- Closes the mouth of a stator slot over its coil, so that no wire can touch the tooth tips or reach the rotor.
- Slot mouth: 3 mm wide. Behind it, tooth tips form ledges at a radius of 59.2 mm from the motor's axis.
- The flanks carry a 0.3 mm insulating liner from 59.3 mm outwards. Between the liners the slot is 5.0 mm wide at the ledges and widens by 0.17 mm per millimetre of radius.
- The stack is 260 mm long and the liners stand out 3 mm at each end.
- It is pushed in lengthwise together with the coil, in one stroke, so it must not buckle or catch.
- 400 V drive, 155 °C, resin-impregnated afterwards.
- Yearly need: 108,000, at 36 a motor.

A flat strip would close the mouth but leave a path for creepage at each edge, where it only meets the end of the liner. A U-shaped cap turns that edge into a lap. Its legs are 5 mm deep and lie inside the liner, with at least 4 mm of flat contact beyond the corner.

The back is about 5 mm wide over a 3 mm mouth, so it laps each tooth tip by roughly 1 mm. The bends take up most of that and leave only about 0.1 mm of flat on each tip.

It is PET-based insulation of class F, 0.5 mm thick. The U section also stiffens a 266 mm strip that is driven in from one end. The corners have a 0.5 mm inside radius.

The section is constant, so it comes as formed strip and is only cut to length. That length matches the liners and covers the stack with 3 mm to spare at both ends.

CAD program (CadQuery, mm):

```python
"""Slot wedge."""

import math
import cadquery as cq

LAMINATION_T = 0.5
LAMINATIONS = 520
STACK_L = LAMINATIONS * LAMINATION_T
SLOTS = 36
SLOT_FROM = 59.2
TOOTH_W = 4.6
LINER_T = 0.3
LINER_PAST = 3  # cuff beyond each end of the stack
WEDGE_T, WEDGE_R = 0.5, 0.5
WEDGE_LEG = 5  # lies inside the liner
SLOT_PLAY = 0.05


def tan(degrees):
    return math.tan(math.radians(degrees))


def slot_half(radius, inset=0):
    """Half the width of a slot between teeth with parallel flanks."""
    return radius * tan(180 / SLOTS) - (TOOTH_W / 2 + inset) / math.cos(math.pi / SLOTS)


LINER_L = STACK_L + 2 * LINER_PAST
WEDGE_FROM = SLOT_FROM + SLOT_PLAY
WEDGE_TO = WEDGE_FROM + WEDGE_LEG


def channel_line(lip, back, inset):
    """The line of a U that follows both flanks of a slot."""
    return [(lip, -slot_half(lip, inset)), (back, -slot_half(back, inset)), (back, slot_half(back, inset)), (lip, slot_half(lip, inset))]


# the ends of the legs are square to the flanks
lip_shift = WEDGE_T / 2 * math.sin(math.pi / SLOTS)
outside = channel_line(WEDGE_TO - lip_shift, WEDGE_FROM, SLOT_PLAY + LINER_T)
inside = channel_line(WEDGE_TO + lip_shift, WEDGE_FROM + WEDGE_T, SLOT_PLAY + LINER_T + WEDGE_T)

# a cap over the coil: its legs lap the liner
wedge = (
    cq.Workplane("XY")
    .polyline(outside + inside[::-1])
    .close()
    .extrude(LINER_L)
    .edges("|Z")
    .filter(lambda e: abs(e.Center().x - (WEDGE_FROM + WEDGE_T)) < 0.01)
    .fillet(WEDGE_R)
    .edges("|Z")
    .filter(lambda e: abs(e.Center().x - WEDGE_FROM) < 0.01)
    .fillet(WEDGE_R + WEDGE_T)
)

result = wedge
```
